Across the middle of a small robot, one piece ties the two upper side beams together and sets them at the right height. Take the robot's centreline as y = 0. The piece lies on a plate with two rows of studs, 8 mm apart and on an 8 mm pitch, 4.88 mm across and 1.7 mm high. Its top must be 3.2 mm higher and carry the beams, each one stud wide, at y = -28 and +28, and three small plates two studs square between them. Spacers before and behind leave 16.2 mm of room. The controller above weighs 2.6 N. The robot is built and taken apart by hand, and 40,000 are made a year.

To reach the outer beams at ±28 mm on an 8 mm pitch takes eight studs, and the room allows two rows. That gives a plate of 63.8 by 15.8 by 3.2 mm, which clears the spacers by 0.2 mm on each side.

ABS suits the repeated stud grip, and a two-plate mould makes the whole shape, since nothing crosses the pull. Seven tubes stand below, each between four studs. Their 6.51 mm diameter is the diagonal of the grid less a stud's room, 8 × √2 - 4.8, so every stud is held by a tube and by the outer wall. The tubes have a 4.6 mm bore, which leaves walls of about 1 mm that can give a little.

The sockets are 2.0 mm deep under a 1.2 mm roof, deeper than the studs, so the faces close and the beam height stays true.

The part in FreeCAD (millimetres):

```python
"""Plate 2x8. Its length runs along x here, which is the robot's y; the origin is the middle of its underside."""

import math
import FreeCAD as App
import Part
from FreeCAD import Vector

PITCH = 8
PLATE = 3.2
PLAY = 0.1
UNIT = PITCH - 2 * PLAY
STUD_D, STUD_H, STUD_LEAD = 4.88, 1.7, 0.2
GRIP, POCKET_H = 4.8, 2.0  # a stud is 0.08 tight between walls, tubes and posts; the kit's moulds must hold 0.02 there
WALL = (UNIT - GRIP) / 2
TUBE_D, TUBE_BORE, POST_D = PITCH * math.sqrt(2) - GRIP, 4.6, PITCH - GRIP
DRAFT = 0.6


def rectangle(length, width, z):
    """A rectangular wire centred on the z axis."""
    x, y = length / 2, width / 2
    return Part.makePolygon([Vector(-x, -y, z), Vector(x, -y, z), Vector(x, y, z), Vector(-x, y, z), Vector(-x, -y, z)])


def stud(x, y, z):
    r = STUD_D / 2
    shank = Part.makeCylinder(r, STUD_H - STUD_LEAD, Vector(x, y, z))
    lead = Part.makeCone(r, r - STUD_LEAD, STUD_LEAD, Vector(x, y, z + STUD_H - STUD_LEAD))
    return shank.fuse(lead)


along = 8
across = 2
height = PLATE

length, width = along * PITCH - 2 * PLAY, across * PITCH - 2 * PLAY
inset = height * math.tan(math.radians(DRAFT))
body = Part.makeLoft([rectangle(length, width, 0), rectangle(length - 2 * inset, width - 2 * inset, height)], True, True)

pocket = Part.makeBox(length - 2 * WALL, width - 2 * WALL, POCKET_H, Vector(WALL - length / 2, WALL - width / 2, 0))
for i in range(along - 1):
    centre = Vector((i - (along - 2) / 2) * PITCH, 0, 0)
    post = Part.makeCylinder((TUBE_D if across > 1 else POST_D) / 2, POCKET_H, centre)
    if across > 1:
        post = post.cut(Part.makeCylinder(TUBE_BORE / 2, POCKET_H, centre))
    pocket = pocket.cut(post)
body = body.cut(pocket)

studs = [
    stud((i - (along - 1) / 2) * PITCH, (j - (across - 1) / 2) * PITCH, height)
    for i in range(along)
    for j in range(across)
]
result = body.multiFuse(studs).removeSplitter()
Part.show(result)
```
